The output shaft of a servo turns a horn through ±90° with 0.89 N m and 89 N of side pull. Heights are from the underside of its lower bearing (4 × 8 × 2 mm); the upper one, 6 × 10 × 2.5 mm, starts at 11.2 mm. A hardened 9-tooth pinion, module 0.4, shift +0.5, drives it at 8.0 mm centre distance and 31:9, with teeth from 5.2 to 8.8 mm. On the pinion's axis, wheels of 11.04 mm (2.35 to 3.25 mm) and 9.84 mm (8.8 to 10.6 mm) pass the shaft; the upper wheel is dropped in last. A 145° stop wall, centred on the side away from the pinion, radius 4.2 to 6 mm, ends at 5.1 mm height and must limit travel to ±95°. A D-shaped sensor coupler, 2.95 mm across, 1.15 mm from axis to flat and 1.7 mm high, enters from below, its flat toward the pinion at mid-travel. The horn has 25 teeth, 5.9 mm over the tips, sits between 14.9 and 18.8 mm, and takes an M3 screw. Make 10,000 yearly, for greased running.

Spline, stop lug and D-shaped socket aren't round, so a metal-injection-moulded blank carries them. The 31 teeth are then hobbed, and the journals ground after case-hardening.

The gear is 3.2 mm wide and 12.8 mm over the tips. Below it the shaft is 4.6 mm thick and clears the lower wheel by 0.18 mm; above it, a 5.6 mm neck clears the upper wheel by 0.28 mm. A 6.8 mm collar under the upper bearing would block that wheel at assembly, so it has a flat 2.9 mm from the axis.

The lug is 25° wide and hangs 1.7 mm down, 0.25 mm above the lower wheel. With the 145° wall it leaves ±95°.

The journals are 0.005 mm under the bearing bores, so the shaft slides out by hand. A 2 mm cored hole thins the heavy middle. The M3 thread is 5 mm deep; around it the spline's root still sees only about 39 MPa in torsion.

CAD program (CadQuery, mm):

```python
"""Output gear.

Heights named _Z are from the servo's base, 15.1 mm below the underside of the lower bearing.
The solid's z = 0 is the underside of the gear, 5.2 mm above the underside of that bearing.
At mid-travel the pinion lies toward -x.
"""

from math import acos, cos, pi, radians, sin, tan
import cadquery as cq


class Gear:
    def __init__(self, module, teeth, shift, addendum, backlash):
        self.module, self.teeth, self.shift = module, teeth, shift
        self.addendum, self.backlash = addendum, backlash


class Bearing:
    def __init__(self, bore, outside, width, inner_ring, relief):
        self.bore, self.outside, self.width = bore, outside, width
        self.inner_ring, self.relief = inner_ring, relief


DRAFT = 0.5
LEAD_IN = 0.3
SPLINE_TEETH, SPLINE_D, SPLINE_ROOT_D, SPLINE_LAND = 25, 5.9, 5.1, 0.14
SPLINE_TOP_Z, SPLINE_CHAMFER = 33.9, 0.45
HORN_THREAD_D, HORN_THREAD_PITCH, HORN_SINK_D = 3, 0.5, 3.5
SPLINE_FOOT_Z = 29.2
HORN_THREAD_DEPTH, HORN_DRILL_DEPTH, DRILL_POINT = 5, 6.5, 140
PRESSURE_ANGLE = 20
OUTPUT_WHEEL = Gear(0.4, 31, -0.5, 1, 0.012)
OUTPUT_PLAY = 0.1
BREAK = 0.1
OUTPUT_GEAR_Z, OUTPUT_GEAR_WIDTH = 20.3, 3.2
NECK_D, COLLAR_D, COLLAR_T, COLLAR_FLAT = 5.6, 6.8, 0.3, 2.9  # at mid-travel the upper wheel passes the collar's flat
SPINDLE_D = 4.6  # the output's lower end, which passes the lower wheel and stands on its bearing
LUG_INNER_R, LUG_OUTER_R, LUG_ANGLE, LUG_HEIGHT = 3.7, 5.45, 25, 1.7  # the stop lug under the output gear
SOCKET_D, SOCKET_FLAT, SOCKET_DEPTH = 3, 1.2, 2  # the coupler's socket; its one flat lets it in one way only
CORE_HOLE_D = 2  # cores out the thick middle of the moulded output gear
PIN_CHAMFER = 0.15
JOURNAL_SLIP = 0.005
UPPER_BEARING, UPPER_BEARING_Z = Bearing(6, 10, 2.5, 7.2, 8.6), 26.3  # MR106, static rating 218 N
LOWER_BEARING, LOWER_BEARING_Z = Bearing(4, 8, 2, 5.2, 6.8), 15.1  # MR84, static rating 140 N
UPPER_JOURNAL_D, LOWER_JOURNAL_D = UPPER_BEARING.bore - JOURNAL_SLIP, LOWER_BEARING.bore - JOURNAL_SLIP
COLLAR_TOP_Z = UPPER_BEARING_Z - OUTPUT_PLAY


def polar(r, angle):
    return r * cos(angle), r * sin(angle)


def tip_d(gear):
    return gear.module * (gear.teeth + 2 * (gear.addendum + gear.shift))


def root_d(gear):
    return gear.module * (gear.teeth + 2 * (gear.shift - 1.25))


def tooth_gaps(gear, width):
    """The spaces between involute teeth; one tooth points along +x."""
    angle, pitch_d = radians(PRESSURE_ANGLE), gear.module * gear.teeth
    base, root, tip = pitch_d / 2 * cos(angle), root_d(gear) / 2, tip_d(gear) / 2 + 0.02
    thickness = gear.module * (pi / 2 + 2 * gear.shift * tan(angle)) - gear.backlash

    def half_gap(r):
        roll = acos(min(base / r, 1))
        return pi / gear.teeth - thickness / pitch_d - (tan(angle) - angle) + (tan(roll) - roll)

    radii = [base + (tip - base) * k / 4 for k in range(5)]
    right, left = [[polar(r, side * half_gap(r)) for r in radii] for side in (-1, 1)]
    gap = (
        cq.Workplane("XY")
        .moveTo(*polar(root, -half_gap(base)))
        .lineTo(*right[0])
        .spline(right[1:], includeCurrent=True)
        .lineTo(tip + gear.module, 0)
        .lineTo(*left[-1])
        .spline(left[-2::-1], includeCurrent=True)
        .lineTo(*polar(root, half_gap(base)))
        .threePointArc((root, 0), polar(root, -half_gap(base)))
        .close()
        .extrude(width)
        .val()
    )
    return (
        cq.Workplane("XY")
        .polarArray(0, 180 / gear.teeth, 360, gear.teeth)
        .eachpoint(lambda loc: gap.moved(loc), useLocalCoordinates=True)
    )


def spline_outline():
    land, pitch = SPLINE_LAND / SPLINE_D, 2 * pi / SPLINE_TEETH
    corners = [(SPLINE_ROOT_D, (land - pitch) / 2), (SPLINE_D, -land), (SPLINE_D, land), (SPLINE_ROOT_D, (pitch - land) / 2)]
    return [polar(d / 2, k * pitch + a) for k in range(SPLINE_TEETH) for d, a in corners]


def sector(inner, outer, angle):
    """A part of a ring, symmetric about -x."""
    start, end = radians(180 - angle / 2), radians(180 + angle / 2)
    return (
        cq.Workplane("XY")
        .moveTo(*polar(inner, start))
        .lineTo(*polar(outer, start))
        .threePointArc((-outer, 0), polar(outer, end))
        .lineTo(*polar(inner, end))
        .threePointArc((-inner, 0), polar(inner, start))
        .close()
    )


def output_profile():
    """The outline of the output gear from its lower journal up to the spline's top, as (radius, z)."""
    z = lambda height: height - OUTPUT_GEAR_Z
    lower, upper, tip, spline = LOWER_JOURNAL_D / 2, UPPER_JOURNAL_D / 2, tip_d(OUTPUT_WHEEL) / 2, SPLINE_D / 2
    end, shoulder, collar = z(LOWER_BEARING_Z), z(LOWER_BEARING_Z) + LOWER_BEARING.width, z(COLLAR_TOP_Z)
    return [
        (0, end), (lower - PIN_CHAMFER, end), (lower, end + LEAD_IN), (lower, shoulder), (SPINDLE_D / 2, shoulder), (SPINDLE_D / 2, 0),
        (tip - BREAK, 0), (tip, BREAK), (tip, OUTPUT_GEAR_WIDTH), (NECK_D / 2, OUTPUT_GEAR_WIDTH),
        (NECK_D / 2, collar - COLLAR_T), (COLLAR_D / 2, collar - COLLAR_T), (COLLAR_D / 2, collar),
        (upper, collar), (upper, z(UPPER_BEARING_Z) + UPPER_BEARING.width), (spline, z(SPLINE_FOOT_Z)),
        (spline, z(SPLINE_TOP_Z) - SPLINE_CHAMFER), (spline - SPLINE_CHAMFER, z(SPLINE_TOP_Z)), (0, z(SPLINE_TOP_Z)),
    ]


def coupler_socket():  # the room for the coupler in the output gear, and the cored hole behind it
    mouth, r = LOWER_BEARING_Z - OUTPUT_GEAR_Z, SOCKET_D / 2
    bottom = mouth + SOCKET_DEPTH
    socket = (
        cq.Workplane("XZ")
        .polyline([(0, mouth), (r + BREAK, mouth), (r, mouth + BREAK), (r, bottom), (0, bottom)])
        .close()
        .revolve(360, (0, 0), (0, 1))
    )
    # the flat lies toward -x
    flatted = (
        cq.Workplane("XZ")
        .polyline([
            (-SOCKET_FLAT - BREAK, mouth), (SOCKET_D, mouth), (SOCKET_D, bottom),
            (-SOCKET_FLAT, bottom), (-SOCKET_FLAT, mouth + BREAK),
        ])
        .close()
        .extrude(SOCKET_D, both=True)
    )
    core = (
        cq.Workplane("XY", origin=(0, 0, mouth))
        .circle(CORE_HOLE_D / 2)
        .extrude(OUTPUT_GEAR_Z + OUTPUT_GEAR_WIDTH - LOWER_BEARING_Z, taper=DRAFT)
    )
    return socket.intersect(flatted).union(core)


def horn_screw_hole():
    top = SPLINE_TOP_Z - OUTPUT_GEAR_Z
    thread, sink, core = HORN_THREAD_D / 2, HORN_SINK_D / 2, (HORN_THREAD_D - HORN_THREAD_PITCH) / 2
    point = core / tan(radians(DRILL_POINT / 2))
    return (
        cq.Workplane("XZ")
        .polyline([
            (0, top), (sink, top), (thread, top - (sink - thread)), (thread, top - HORN_THREAD_DEPTH),
            (core, top - HORN_THREAD_DEPTH), (core, top - HORN_DRILL_DEPTH), (0, top - HORN_DRILL_DEPTH - point),
        ])
        .close()
        .revolve(360, (0, 0), (0, 1))
    )


def stop_lug():
    return sector(LUG_INNER_R, LUG_OUTER_R, LUG_ANGLE).extrude(-LUG_HEIGHT, taper=DRAFT)


spline_gaps = (
    cq.Workplane("XY", origin=(0, 0, SPLINE_FOOT_Z - OUTPUT_GEAR_Z))
    .circle(SPLINE_D)
    .polyline(spline_outline())
    .close()
    .extrude(SPLINE_TOP_Z - SPLINE_FOOT_Z)
)
collar_flat = (
    cq.Workplane("XY", origin=(-COLLAR_FLAT - COLLAR_D, 0, UPPER_BEARING_Z - OUTPUT_GEAR_Z - 2 * COLLAR_T))
    .box(COLLAR_D, COLLAR_D, 2 * COLLAR_T, centered=(False, True, False))
)

result = (
    cq.Workplane("XZ")
    .polyline(output_profile())
    .close()
    .revolve(360, (0, 0), (0, 1))
    .cut(tooth_gaps(OUTPUT_WHEEL, OUTPUT_GEAR_WIDTH))
    .cut(spline_gaps)
    .cut(horn_screw_hole())
    .cut(collar_flat)
    .cut(coupler_socket())
    .union(stop_lug())
)
```
